- Ties the rear spar of a robot bird's left wing to a rib.
- Datum: the point in plan where the two axes meet, and the underside of the wing film; mm.
- Rib: 3 mm solid carbon rod, running through without a break, axis 3.75 under the film.
- Rear spar: 4 mm carbon tube, axis 3.6 under the film. It comes from inboard at 86.5° to the forward half of the rib and ends 3 short of the datum point.
- Assembly: the joint slides along the rib first. The spar is then laid in from the film side, and the film is glued over both.
- Loads: both rods bend up and down up to 5.5 times a second. The whole wing's design load is 48 N, 98 away along the rib's line; only part of it arrives here.
- Five needed yearly, as light as practical.

The rib must stay whole, since it bends most near its root, so this joint is a T that threads over it. PA12 powder printing gives the closed bore and the open bed in one piece.

The rib runs in a 3.3 mm bore, 28 mm long, with a lead-in at one end. Being closed, it bears on the rod in both strokes and the glue is not peeled. The bar round it is 6.2 mm wide.

The rear spar is laid in from the film side, so its bed is open there. It is 4.3 mm wide and holds 25 mm of the tube, with about 1.75 mm of nylon underneath. The film covers the bed but lies 1.6 mm above the tube and cannot hold it down. Fill the bed with epoxy up to the top, or only the glue under the tube resists the stroke that lifts it. Stopping the spar 3 mm short leaves a wall of about 1.3 mm between its end and the rib's bore.

The joint is 7.5 mm deep, which puts the rib's axis at mid-height with equal nylon above and below. Its flat top glues to the film.

The model, in CadQuery:

```python
"""Left rib joint.

The origin is the wing's shoulder: x outward, y aft, z up. The brief's datum lies at RIB_JOINT
in plan and at the height SKIN_N: (385.5, -30.9, 30.6). The wrist is the part that holds the rib's root.
"""

from math import cos, radians, sin
import cadquery as cq

GLUE_PLAY = 0.1
PRINT_PLAY = 0.3
CHAMFER = 0.3
SPAR_N, REAR_SPAR_N = 25, 27  # heights of the spars above the shoulder
WRIST = (352, -123)
REAR_SPAR = (4, 2.5)
RIB = (3, 0)
SPAR_SLEEVE = (8, 6 + GLUE_PLAY)
REAR_SPAR_SWEEP = -16.5
REAR_SPAR_L = 370
FAN = {"long": (7, 30, 426), "short": (23.5, 28, 412), "rib": (70, 9, 284)}  # angle, gap at the wrist, length
RIB_JOINT_AT = 98
RIB_JOINT_GAP = 3
JOINT_T = 7.5
JOINT_WALL = 1.6
GRIP = 28
FAN_DEPTH = JOINT_T / 2  # the rib runs in a closed bore, which takes its bending on both strokes
SPAR_DEPTH = SPAR_SLEEVE[0] / 2 + JOINT_WALL  # from the film down to the main spar's axis
SKIN_N = SPAR_N + SPAR_DEPTH


def polar(origin, length, angle):
    return origin[0] + length * cos(radians(angle)), origin[1] + length * sin(radians(angle))


def laid(start, angle, n):
    """Lying in a wing or tail panel, z along the rod."""
    return (
        cq.Location((*start, n))
        * cq.Location((0, 0, 0), (0, 0, 1), angle - 90)
        * cq.Location((0, 0, 0), (1, 0, 0), -90)
    )


RIB_JOINT = polar(WRIST, RIB_JOINT_AT, FAN["rib"][0])
REAR_SPAR_ROOT = polar(RIB_JOINT, -RIB_JOINT_GAP - REAR_SPAR_L, REAR_SPAR_SWEEP)
REAR_SPAR_AT = laid(REAR_SPAR_ROOT, REAR_SPAR_SWEEP, REAR_SPAR_N)


def groove(d, length):
    """An open bed along z for a glued rod; its mouth looks toward -y."""
    r = (d + PRINT_PLAY) / 2
    return (
        cq.Workplane("XY")
        .moveTo(-r, -d)
        .lineTo(r, -d)
        .lineTo(r, 0)
        .threePointArc((0, r), (-r, 0))
        .close()
        .extrude(length)
    )


def rod_socket(d, length):
    """A closed bed along z for a glued rod, with a lead-in at its far end."""
    r = (d + PRINT_PLAY) / 2
    return (
        cq.Workplane("XZ")
        .polyline([(0, 0), (r, 0), (r, length - CHAMFER), (r + CHAMFER, length), (0, length)])
        .close()
        .revolve(360, (0, 0, 0), (0, 1, 0))
    )


def strip(start, angle, length, width):
    """A bar from start along the angle, its top at the skin."""
    return (
        cq.Workplane("XY")
        .box(length, width, JOINT_T, centered=(False, True, False))
        .rotate((0, 0, 0), (0, 0, 1), angle)
        .translate((*start, SKIN_N - JOINT_T))
    )


angle = FAN["rib"][0]
rib_bore = rod_socket(RIB[0], GRIP).val().moved(laid(polar(RIB_JOINT, GRIP / 2, angle), angle + 180, SKIN_N - FAN_DEPTH))
spar_bed = groove(REAR_SPAR[0], REAR_SPAR_L).val().moved(REAR_SPAR_AT)

result = (
    strip(polar(RIB_JOINT, -GRIP / 2, angle), angle, GRIP, RIB[0] + 2 * JOINT_WALL)
    .union(strip(polar(RIB_JOINT, -GRIP, REAR_SPAR_SWEEP), REAR_SPAR_SWEEP, GRIP, REAR_SPAR[0] + 2 * JOINT_WALL))
    .cut(cq.Workplane(obj=rib_bore))
    .cut(cq.Workplane(obj=spar_bed))
)
```
